- Insulating body of a three-way screw terminal on a 1.6 mm circuit board, for mains or motor wires to 2.5 mm².
- Datum: z from the board's top; x from the middle way; y toward the wires, from the screw row. Ways at 8.5 mm pitch.
- Contacts: brass strip 6.8 wide, 1 thick. A flat plate lies with its underside at z 8.1, then bends (1 mm inside radius) into a leg at y -5.3, soldered in the board.
- Under each plate: an M3 nut, 5.5 across flats, 2.4 high, which must not turn. The screw's tip reaches z 2.6.
- Screws are tightened to 0.6 N·m, and wires get pulled.
- The board has two 2.6 mm holes for pegs, at x ±4.25, y 4.5.
- Above the outer edges, the arms of a snap lid flex in to x ±12.6; their tips are at z 13.4.
- Live parts at up to 260 V (368 V peak), warm; a loose wire may overheat.
- 40,000 a year.

Heat from a bad joint decides the material: glass-filled PBT, V0 grade, keeps its stiffness when hot. It is injection moulded.

The deck at z 8.1 is 3.7 mm thick. Its nut pockets are 5.7 mm across flats and 2.6 mm deep, so a 2.4 mm nut can rise against the contact and no plastic is squeezed in the joint. Behind the deck a slot lets the legs through. Below, the body is hollow, to keep the walls even.

Barriers 1.2 mm thick stand 7.2 mm above the deck between the ways. The outer two stop at 4.6 mm, z 12.7, which leaves 0.7 mm under the lid's arms.

Two pegs, 8.5 mm apart, enter the board. The tightening torque puts 0.6 / 0.0085 = 71 N on each, or about 16 MPa of shear on a 2.4 mm peg. Once their play of about 0.1 mm a side is taken up, they relieve the solder joints.

The model, in OpenSCAD:

```openscad
// Terminal body.

$fn = 96;

WAYS = 3;
WAY_PITCH = 8.5;
BLOCK_Y = [-7.3, 6];
BARRIER_T = 1.2;
BARRIER_H = 7.2;
OUTER_H = 4.6;
DECK_Z = 8.1;
DECK_T = 3.7;
PEGS = [for (s = [-1, 1]) [s * WAY_PITCH / 2, 4.5]];
PEG_D = 2.6;
PEG_L = 2.2;
NUT_AF = 5.5;  // ISO 4032 M3
NUT_H = 2.4;
SCREW_HOLE = 3.2;
STRIP_T = 1;
LEG_Y = -5.3;
BEND_R = 1;
DRAFT = 0.6;
eps = 0.01;

half = (WAYS * WAY_PITCH + BARRIER_T) / 2;

// A rectangle by its edges at z0, drawn to z1; it narrows on the way by the taper.
// "over" carries the same slopes on behind z0.
module prism(x, y, z0, z1, taper = 0, over = 0) {
    way = z1 > z0 ? 1 : -1;
    height = abs(z1 - z0) + over;
    start = [x[1] - x[0], y[1] - y[0]] + 2 * over * tan(taper) * [1, 1];
    end = start - 2 * height * tan(taper) * [1, 1];
    translate([(x[0] + x[1]) / 2, (y[0] + y[1]) / 2, z0 - way * over])
        mirror([0, 0, way < 0 ? 1 : 0])
            linear_extrude(height = height, slices = 1,
                           scale = [end[0] / start[0], end[1] / start[1]])
                square(start, center = true);
}

module each_way() {
    for (i = [0 : WAYS - 1])
        translate([(i - (WAYS - 1) / 2) * WAY_PITCH, 0, 0])
            children();
}

module nut_pockets() {
    each_way()
        translate([0, 0, DECK_Z - NUT_H - 0.2])
            rotate([0, 0, 90])
                cylinder(r = (NUT_AF / 2 + 0.1) / cos(30), h = NUT_H + 0.2 + eps, $fn = 6);
}

// Walls and barriers, widest at the deck
module shell() {
    gap = (WAY_PITCH - BARRIER_T) / 2;
    back = BLOCK_Y[0] + BARRIER_T;
    difference() {
        hull() {
            prism([-half, half], BLOCK_Y, DECK_Z, DECK_Z + BARRIER_H, DRAFT);
            prism([-half, half], BLOCK_Y, DECK_Z, 0, DRAFT);
        }
        each_way() {
            // Above the deck the ways are open to the front
            prism([-gap, gap], [back, BLOCK_Y[1] + 1],
                  DECK_Z, DECK_Z + BARRIER_H + eps, -DRAFT);
            // Below it a front wall closes the cells
            prism([-gap, gap], [back, BLOCK_Y[1] - BARRIER_T],
                  DECK_Z, -eps, -DRAFT, over = eps);
        }
        // The outer barriers stay under the lid's arms
        for (x = [-half, half])
            prism([x - 2, x + 2], [-half, half],
                  DECK_Z + BARRIER_H, DECK_Z + OUTER_H, 1, over = eps);
    }
}

difference() {
    union() {
        shell();
        // Two pegs in the board take the screwdriver's torque and the cable's pull
        for (p = PEGS)
            translate([p[0], p[1], -PEG_L])
                cylinder(r1 = PEG_D / 2 - 0.15, r2 = PEG_D / 2, h = DECK_Z + PEG_L - 1);
        // Deck
        prism([0.5 - half, half - 0.5],
              [LEG_Y + STRIP_T / 2 + BEND_R, BLOCK_Y[1] - 0.5],
              DECK_Z, DECK_Z - DECK_T, DRAFT);
    }
    nut_pockets();
    each_way()
        translate([0, 0, DECK_Z - DECK_T - eps])
            cylinder(r = SCREW_HOLE / 2 + 0.2, h = DECK_T + 2 * eps);
}
```
